A guitar's vibrato arm swings aside on a steel hub, which turns in an aluminium crank. This bush lines the crank.

- Crank: 11 mm hole through 11.5 mm of metal, with a recess at the top 16.4 mm across and 1.3 mm deep.
- Hub: journal 8.95 mm across and 11.7 mm long, under a flange 24.5 mm across.
- Below, a 12 mm flat washer, a wave washer and a lock nut draw the hub down. They should rub on the bush only, never on the crank.
- A careless push puts 50 N on the arm, 129 mm from the swivel axis.
- The arm must move smoothly but stay where it is left, without regular oiling.
- 400 are needed a year.

Steel turning in bare aluminium would gall, so the bush is phosphor bronze, turned with bore and faces in one chucking. Solid bronze holds no oil of its own, so bore and faces get a smear of grease at assembly.

Length matters most. At 12 mm it is 0.3 mm longer than the hub's journal, so the washer seats on bronze and the spring washer sets the friction. The 1.6 mm flange stands 0.3 mm above its recess, and the lower end 0.2 mm beyond the crank. Neither hub nor washer touches aluminium.

Outside it measures 11.03 mm for a press fit in the 11 mm hole, with a reduced lead at the lower end. The bore is turned to 9 mm, 0.05 mm over the journal. Pressing the bush in closes it by up to 0.02 mm, so the hub runs with about 0.03 mm.

The 50 N push makes 6.5 N m. Taken by the bore alone, as two forces 8 mm apart, that is about 810 N on 9 x 6 mm, or 15 MPa on average, modest for bronze.

The part in OpenSCAD (millimetres):

```openscad
// Pivot bush.

$fn = 96;

BUSH_D = 11;
BUSH_L = 12;
BUSH_FLANGE = [16, 1.6];
HUB_JOURNAL = 9;

d = BUSH_D + 0.03;
flange = BUSH_FLANGE[0];
thick = BUSH_FLANGE[1];

rotate_extrude()
    polygon([
        [HUB_JOURNAL / 2, -BUSH_L],
        [(d - 0.4) / 2, -BUSH_L],
        [d / 2, 0.5 - BUSH_L],
        [d / 2, -thick],
        [flange / 2, -thick],
        [flange / 2, 0],
        [HUB_JOURNAL / 2, 0],
    ]);
```
